A parking stand props up a two-wheeled powered chair. Its front leg swings down from the deck, clear of the bodywork, and a rod locks it there.

With the leg down, measured from its pivot:
- the pivot is a bush of 13 mm outside diameter, between steel cheeks 32 mm apart;
- the floor is 237 mm below, and the foot's middle is 127 mm ahead;
- the rubber foot slips 48 mm up a 20 mm round end. It holds that end 32 mm above its own tread, which hangs 6 mm clear of the floor;
- the rod's pin is 57 mm ahead and 28 mm up, in a 5 mm steel lug whose base is 40 mm long and 10 mm above the pivot.

The foot takes 1,100 N upward. Road dirt and salt. 1,500 a year.

The leg runs forward from its pivot and then straight down into the foot, so one bend makes it. Because the foot wants a 20 mm round end, the whole leg is 20 mm tube, and its top lies just where the lug's base has to sit.

Ahead of the lug the tube bends like a bracket. The lug ends 77 mm from the pivot, 50 mm short of the foot: 1,100 × 0.05 = 55 N m. A 3 mm wall gives 597 mm³, so 92 MPa, well inside S355. The upright part is only pressed endways.

The bend has a 50 mm radius, easy for this tube, and starts where the lug ends, so the weld sits on a straight piece. The lower end stops 199 mm below the pivot. A 13 mm hole is reamed across for the bush, with 6.5 mm of tube left behind it. The leg is powder coated after the lug is welded on, with the bore masked.

CAD program (FreeCAD, mm):

```python
"""Front leg."""

import FreeCAD as App
import Part
from FreeCAD import Vector

Y = Vector(0, 1, 0)
LEG_D = 20
LEG_WALL = 3
LEG_R = 50
LEG_Z = 237
LEG_TAIL = 13
FRONT_REACH = 127
LEG_BUSH_OD = 13
FOOT_FLOOR = 30
FOOT_WASHER_T = 2
FOOT_LIFT = 6  # the tyres sag so far under a rider at 3 bar, so the lever needn't jack the chair up


def bent_bar(path, radius, d, wall=0):
    """A round bar or tube with one right-angled bend."""
    start, corner, end = path
    along = (corner - start).normalize()
    down = (end - corner).normalize()
    bend_start = corner - along * radius
    bend_end = corner + down * radius

    disc = Part.Face(Part.Wire(Part.Circle(bend_start, along, d / 2).toShape()))
    bend = disc.revolve(bend_start + down * radius, along.cross(down), 90)
    first = Part.makeCylinder(d / 2, (bend_start - start).Length, start, along)
    last = Part.makeCylinder(d / 2, (end - bend_end).Length, bend_end, down)
    bar = first.multiFuse([bend, last]).removeSplitter()
    if wall:
        bar = bar.cut(bent_bar(path, radius, d - 2 * wall))
    return bar


def leg_path(reach):
    """From the tail behind the pivot, out and down into the foot."""
    return [Vector(-LEG_TAIL, 0, 0), Vector(reach, 0, 0), Vector(reach, 0, FOOT_LIFT + FOOT_FLOOR + FOOT_WASHER_T - LEG_Z)]


reach = FRONT_REACH

leg = bent_bar(leg_path(reach), LEG_R, LEG_D, LEG_WALL)
bush_hole = Part.makeCylinder(LEG_BUSH_OD / 2, LEG_D + 2, Vector(0, -LEG_D / 2 - 1, 0), Y)

result = leg.cut(bush_hole)
Part.show(result)
```
